Design the wheel that carries a rubber track; one design serves all twelve places on a robot, so 24 a year. Zero is the wheel's inner face, positive outward. The belt runs from −4 to 74. Its drive lugs are centred at 35, stand 11 high and taper from 16 to 10 wide. The rolling diameter is 90.

A bearing hub enters from the inner side: its barrel is 37.8 in diameter and ends at 47.5, and its 80 mm flange lies on the inner face with four M6 screws on a 60 circle, reaching 14 deep. The outer bearing's 32 mm outer ring is pressed into the hub (N7), ends at 48 and must be held there. The still axle ends at 51 with a circlip about 18 across. One wheel may take 309 N on a stone, with 260 N sideways at the soil, 65 below the axle. Mud, water, no lubrication.

PA6 turned from a sawn slug suits 24 wheels: no mould, no corrosion, and it runs quietly against wet rubber.

The wheel is 66 mm wide. Its lug groove is 22 mm at the rim and 14 at the floor, 13 deep, which leaves 3 mm beside each lug's base and 2 mm over its tip. The flare steers a wandering belt back.

The 38 mm bore slips over the hub and stops at 48 mm, so its floor traps the bearing's outer ring while the wheel is dry. Soaked through, PA6 grows about 2%, and the floor backs off by 48 × 0.02 = 1 mm. The hub's press fit alone may not hold the ring then: an N7 bore is 0.008 to 0.033 mm under 32 and the ring up to 0.011 under, so the loosest pair has 0.003 mm of play, and side scrub can walk the hub along the ring until the floor stops it. The ring must therefore be pressed in with retaining compound, kept off the bearing's seal; over some 900 mm² of seat, 260 N is only 0.3 N/mm². A 25 mm relief, 4 deeper, clears the circlip and leaves 1 mm at the axle's end. The outer side is closed, so mud has no way in there.

Side scrub pulls each lower screw with 260 × 105 / 61 / 2 = 224 N, light work for M6 threads 16 mm deep; they end short of the groove. A dish of 80 × 10 mm in the outer face saves about 57 g.

The model, in CadQuery:

```python
"""Wheel."""

import math
import cadquery as cq

TAP_DRILL = {3: 2.5, 4: 3.3, 5: 4.2, 6: 5, 8: 6.8, 12: 10.2}
DRILL_POINT = 118
LEAD_IN = 0.5
TRACK_X = 201
WHEEL_D, WHEEL_W, WHEEL_X = 90, 66, 166
GROOVE_D, GROOVE_W, GROOVE_MOUTH = 64, 14, 22  # the lugs run in it
DISH_D, DISH = 80, 10
WHEEL_BEARING = (12, 32, 10, 18.4)  # 6201-2RS: bore, outside, width, inner ring
WHEEL_BORE = 38
WHEEL_BEARING_Z = (4, 38)  # from the wheel's inner face
WHEEL_RELIEF = (25, 4)  # clears the axle's end
CAP_PCD = 60
CAP_THREAD = (16, 19)  # tapped and drilled depth in the wheel


def point_depth(diameter):
    return diameter / 2 / math.tan(math.radians(DRILL_POINT / 2))


def tapped_hole(thread, tapped, drilled):
    """A blind hole that goes up from z = 0."""
    drill = TAP_DRILL[thread]
    return (
        cq.Workplane("XZ")
        .polyline([(0, 0), (thread / 2, 0), (thread / 2, tapped), (drill / 2, tapped),
                   (drill / 2, drilled), (0, drilled + point_depth(drill))])
        .close()
        .revolve(360, (0, 0, 0), (0, 1, 0))
    )


WHEEL_SEAT = WHEEL_BEARING_Z[1] + WHEEL_BEARING[2]
GROOVE_Z, MOUTH_Z = ([TRACK_X - WHEEL_X + k * width / 2 for k in (-1, 1)] for width in (GROOVE_W, GROOVE_MOUTH))

rim, floor = WHEEL_D / 2, GROOVE_D / 2

wheel = (
    cq.Workplane("XY")
    .circle(rim)
    .extrude(WHEEL_W)
    .faces(">Z").workplane().hole(DISH_D, DISH)
    .faces(">Z").edges().chamfer(1.5)
    .faces("<Z").edges().chamfer(1.5)
    .faces("<Z").workplane().hole(WHEEL_BORE, WHEEL_SEAT)
    .faces("<Z").edges(cq.selectors.RadiusNthSelector(0)).chamfer(LEAD_IN)
)

relief = cq.Workplane("XY", origin=(0, 0, WHEEL_SEAT)).circle(WHEEL_RELIEF[0] / 2).extrude(WHEEL_RELIEF[1])

groove = (
    cq.Workplane("XZ")
    .polyline([(rim, MOUTH_Z[0]), (floor, GROOVE_Z[0]), (floor, GROOVE_Z[1]), (rim, MOUTH_Z[1])])
    .close()
    .revolve(360, (0, 0, 0), (0, 1, 0))
)

cap_hole = tapped_hole(6, *CAP_THREAD).val()
cap_holes = (
    cq.Workplane("XY")
    .polarArray(CAP_PCD / 2, 45, 360, 4)
    .eachpoint(lambda loc: cap_hole.moved(loc))
)

result = wheel.cut(relief).cut(groove).cut(cap_holes)
```
